Eight of these a year, two for each of the four lower belt rollers on the digging rover. The pin carries one end of a roller and also holds the plastic strip that the belt's edge slides on.

Start from the inner face of the frame's upright, which the pin butts against; an M5 screw comes through the upright along the pin's axis. The strip lies from 33.5 to 38.5 mm out and has a 14 mm hole. It must not slip along the pin or turn on it. The roller's bush has a 10.04 mm bore, starts 39 mm out and is 10 mm long.

A jammed belt pulls each pin sideways with 610 N at the bush's middle, 44 mm from the upright. The place is full of sand, and nobody will grease it.

610 N at 44 mm is 27 N m at the foot, and only an M5 screw holds that foot down. The pin's diameter there decides what the screw feels. At 16 mm, less its chamfer, it tips about an edge 7.7 mm from the axis and pulls 3.5 kN, where a stainless M5 yields at about 6.4 kN. A plain 10 mm pin would ask for 5.7 kN.

So the pin steps down: 16 mm for 33.5 mm, 14.08 mm for 5 mm, then a 9.96 mm journal, 13 mm long. The strip is pressed on against the first shoulder with 0.08 mm of grip. The second shoulder ends flush with the strip, and the two together stop the bush's flange.

It is turned from 303 stainless, which machines easily and gives a dry bush a surface that does not rust. The M5 thread is 17 mm deep, and bending beside it reaches 68 MPa. Corners have a 0.3 mm chamfer.

The part in build123d (millimetres):

```python
"""Roller pin."""

from build123d import *

Z = Vector(0, 0, 1)
DOWN = (Align.CENTER, Align.CENTER, Align.MAX)
TUBE = 25
HALF = TUBE / 2
RUN = 0.04  # a journal's clearance
EASE = 0.5  # lead-in chamfer
FRAME_Y = 122.5
FRAME_IN = FRAME_Y - HALF
ROLLER_L = 140
WEAR_T = 5
WEAR_SEAT = 14
WEAR_GRIP = 0.08


def holes(d, spots, way=Z, depth=None):
    """Drills at each spot: right through along way, or depth deep behind the spot."""
    if spots := [Plane(Vector(s), z_dir=way) for s in spots]:
        with Locations(*spots):
            Cylinder(d / 2, depth or 400, align=DOWN if depth else Align.CENTER, mode=Mode.SUBTRACT)


def outline(points, r=0):
    """A flat figure through points, its corners rounded by r or by a point's third number."""
    face = Face(Wire.make_polygon([p[:2] for p in points]))
    face = face if face.normal_at().Z > 0 else -face
    for p in points:
        if radius := p[2] if len(p) > 2 else r:
            face = face.fillet_2d(radius, [face.vertices().sort_by_distance(p[:2])[0]])
    return face


def spun(points, mode=Mode.ADD):
    """A turned body from its (radius, z) outline."""
    revolve(Plane.XZ * outline(points), Axis.Z, mode=mode)


def stepped(*steps, start=0, ease=EASE):
    """A shaft of (diameter, length) steps up from start, each outer corner chamfered."""
    points, z = [(0, start)], start
    for k, (d, length) in enumerate(steps):
        low = ease * (k == 0 or steps[k - 1][0] < d)
        high = ease * (k == len(steps) - 1 or steps[k + 1][0] < d)
        points += [(d / 2 - low, z), (d / 2, z + low), (d / 2, z + length - high), (d / 2 - high, z + length)]
        z += length
    spun([*dict.fromkeys(points), (0, z)])


reach = FRAME_IN
seat = WEAR_T

shoulder = reach - ROLLER_L / 2 - 1.5
with BuildPart() as piece:
    stepped((16, shoulder - seat), *[(WEAR_SEAT + WEAR_GRIP, seat)] * (seat > 0), (10 - RUN, 13), ease=0.3)
    holes(5, [(0, 0, 0)], -Z, 17)

result = piece.part
```
